One gear is to serve at three places in a small toy gearbox, to save tools.

- Teeth: module 0.5, 20 degrees. It must give 3.6 : 1 against its own kind at 11.5 mm centres, drive a 38-tooth wheel at 12 mm, and be driven by a 12-tooth pinion at 12 mm. Mating pinions have +0.35 profile shift, mating wheels -0.35.
- Shaft: 2 mm steel, standing still.
- Room along the shaft: 8.5 mm. From the gear's large end, the wheels that it drives lie at 3.9 to 6.4, 3.2 to 6.7 or 2.8 to 7.2 mm, depending on the place.
- Load on the small teeth: 8 N in normal running, 26 N when the toy's clutch slips.
- Speed up to about 950 rpm; greased once.
- 180,000 a year.

The ratios settle the teeth: 36 on the wheel and 10 on the pinion. Ten teeth would be badly undercut, so the pinion takes +0.35 of profile shift and the wheel -0.35. The sums cancel and the centres stay standard.

Moulded acetal runs quietly on steel with one greasing. When the clutch slips, 26 N over 3.5 mm of face gives 26 / (3.5 × 0.5 × 0.3) = 50 MPa at the root, which acetal stands for short spells; normal running gives 15.

The wheel is 2.5 mm wide and the pinion 4.2, enough for each of the three mates. A hub of 1.7 mm brings the length to 8.4, so 0.1 mm of play is left. It is only 3.7 mm across at its end and 4 at its root, because the widest mate runs past it with little more than 0.1 mm to spare.

The bore is 2.1 mm. A ring-shaped recess in the wheel's face leaves only rim and hub to rub, and evens out the walls.

The model, in build123d:

```python
"""Compound gear."""

import math
from build123d import *

def polar(centre, length, angle):
    return (centre[0] + length * math.cos(math.radians(angle)), centre[1] + length * math.sin(math.radians(angle)))


DRAFT = 1.0
MODULE, SHIFT, BACKLASH = 0.5, 0.35, 0.06  # the backlash is in the teeth; with all play taken up, the contact ratio stays over 1.2
PINION_TEETH = 10
WHEEL_TEETH = 36
SHAFT_D = 2
GEAR_FIT = 0.1
GEAR_HUB_D = 3.7
WHEEL_W = 2.5
PINION_W = 4.2
HUB_L = 1.7


def spot(axes, *values):
    """The point with these values on the axes named, such as "zyx"."""
    return Vector(*(values[axes.index(name)] for name in "xyz"))


def lean(depth, angle=DRAFT):
    return abs(depth) * math.tan(math.radians(angle))


def outline(axes, corners, level=0.0, grow=0.0):
    """A closed wire through corners (u, v, radius) on the first two axes, at level on the third, grown all round."""
    flat = [Vector(c[0], c[1]) for c in corners]
    hand = math.copysign(1, sum(a.cross(b).Z for a, b in zip(flat, flat[1:] + flat[:1])))
    place = lambda p: spot(axes, p.X, p.Y, level)
    turns = []
    for k, corner in enumerate(corners):
        come, go = (flat[k] - flat[k - 1]).normalized(), (flat[(k + 1) % len(flat)] - flat[k]).normalized()
        turn = math.atan2(come.cross(go).Z, come.dot(go))
        out = Vector((come + go).Y, -(come + go).X).normalized() * hand
        side = math.copysign(1, turn * hand)
        tip = flat[k] + out * (grow / math.cos(turn / 2))
        radius = max(corner[2] + grow * side, 0.2) if corner[2:] and corner[2] else 0
        back = radius * abs(math.tan(turn / 2))
        turns.append((tip - come * back, tip - out * (side * radius * (1 / math.cos(turn / 2) - 1)), tip + go * back))
    edges = []
    for (start, middle, end), following in zip(turns, turns[1:] + turns[:1]):
        if (end - start).length > 1e-6:
            edges.append(Edge.make_three_point_arc(place(start), place(middle), place(end)))
        edges.append(Edge.make_line(place(end), place(following[0])))
    return Wire(edges)


def turned(axes, centre, profile):
    """The profile (radius, level, corner radius) revolved about the third axis, which passes through centre."""
    face = Face(outline(axes[0] + axes[2] + axes[1], [(centre[0] + p[0], *p[1:]) for p in profile], centre[1]))
    axis = Axis(spot(axes, *centre, 0), spot(axes, 0, 0, 1))
    return Solid.revolve(face, 360, axis)


def post(axes, centre, d, start, end, draft=0.0):
    """A round post or hole of diameter d at start, which widens toward end by draft."""
    return turned(axes, centre, [(0, start), (d / 2, start), (d / 2 + lean(end - start, draft), end), (0, end)])


def gear_face(teeth, module=MODULE, shift=0.0, span=None):
    """Involute teeth of 20 degrees, one on +x. With span: only so many, about +x, on a slice of the wheel."""
    pitch = module * teeth / 2
    base, tip, root = pitch * math.cos(math.radians(20)), pitch + module * ((1.1 if shift < 0 else 0.95) + shift), pitch - module * (1.25 - shift)
    involute = lambda r: math.sqrt(max((r / base) ** 2 - 1, 0)) - math.acos(min(base / r, 1))
    thick = module * (math.pi / 2 + 2 * shift * math.tan(math.radians(20))) - BACKLASH
    flank = lambda r, middle, way: polar((0, 0), r, middle + way * math.degrees(thick / (2 * pitch) + involute(pitch) - involute(r)))
    radii = (root, (max(base, root) + tip) / 2 - 0.1 * module, tip)
    middles = [360 / teeth * (k - ((span - 1) / 2 if span else 0)) for k in range(span or teeth)]
    flanks = [[flank(r, middle, way) for r in radii][::-way] for middle in middles for way in (-1, 1)]
    edges = [Edge.make_three_point_arc(*points) for points in flanks]
    ends = [(a[-1], b[0]) for a, b in zip(flanks, flanks[1:])]
    ends += [(flanks[-1][-1], (0, 0)), ((0, 0), flanks[0][0])] if span else [(flanks[-1][-1], flanks[0][0])]
    return Face(Wire(edges + [Edge.make_line(a, b) for a, b in ends]))


def shaft_bore(d, start, end):
    """For a gear on a round shaft: with a lead-in at each end."""
    r = d / 2
    return turned("xyz", (0, 0), [(0, start), (r + 0.3, start), (r, start + 0.35), (r, end - 0.35), (r + 0.3, end), (0, end)])


teeth = WHEEL_TEETH
wheel = WHEEL_W
length = WHEEL_W + PINION_W
hub = HUB_L

with BuildPart() as gear:
    extrude(gear_face(teeth, shift=-SHIFT), amount=wheel, dir=(0, 0, 1))
    extrude(gear_face(PINION_TEETH, shift=SHIFT), amount=length, dir=(0, 0, 1))
    if hub:
        add(post("xyz", (0, 0), GEAR_HUB_D, length + hub, length, 5 * DRAFT))
    with BuildSketch():  # cored, so that only rim and hub rub
        Circle(MODULE * teeth / 2 - 2.2)
        Circle(GEAR_HUB_D / 2 + 0.45, mode=Mode.SUBTRACT)
    extrude(amount=wheel - 1.4, taper=5 * DRAFT, mode=Mode.SUBTRACT)
    add(shaft_bore(SHAFT_D + GEAR_FIT, 0, length + hub), mode=Mode.SUBTRACT)

result = gear.part
```
